Battery packs for a household robot can be up to 1 mm longer than nominal, yet each must stay pushed against the ribs at its contact end, so that its three sprung contacts keep their place on the blades. At the other end, a pack of nominal length leaves 2.4 to 2.7 mm to the wall of its well, which leans in slightly toward the top; the end face is about 37 x 37 mm, and the pack goes in from below. The ribs begin 10 mm above the well's mouth; below them the pack can move about 2.5 mm further toward that end. Design the piece that takes up this gap, for 200,000 robots a year with one in each.

The piece has to fill 2.7 mm with a nominal pack and still give way to about 1.4 mm with one that is 1 mm longer. A rigid spacer can't do that, and a metal spring costs more and could wear the cells' sleeve. Foam 3 mm thick does both: it is always squeezed a little, and by about half in the worst case.

It measures 28 x 24 mm, so it stays well inside the pack's end face. That alone doesn't keep it from catching on the edge of the well as the pack goes up: even at the mouth, where the well is widest, the gap is only about 2.7 mm, or 1.7 mm with a long pack, and the foam is 3 mm thick. So the pack must be started hard over toward its contact end. The foam's upper edge lies at most 6.5 mm below the pack's top, so it enters a gap of over 4 mm before the pack reaches the ribs; then the pack is pressed back against the foam and slid up past them. The corners are rounded to 2 mm.

It is die cut from sheet with a self-adhesive back, and stuck to the pack's end before the pack goes in.

CAD program (FreeCAD, mm):

```python
"""End pad."""

import FreeCAD as App
import Part
from FreeCAD import Vector


def rect(x0, x1, y0, y1, z0, z1, r):
    """An upright block from z0 to z1, with its four upright edges rounded."""
    block = Part.makeBox(x1 - x0, y1 - y0, z1 - z0, Vector(x0, y0, z0))
    upright = [e for e in block.Edges if e.BoundBox.ZLength > (z1 - z0) / 2]
    return block.makeFillet(r, upright)


cushion = rect(-14, 14, -12, 12, 0, 3, 2)

result = cushion
Part.show(result)
```
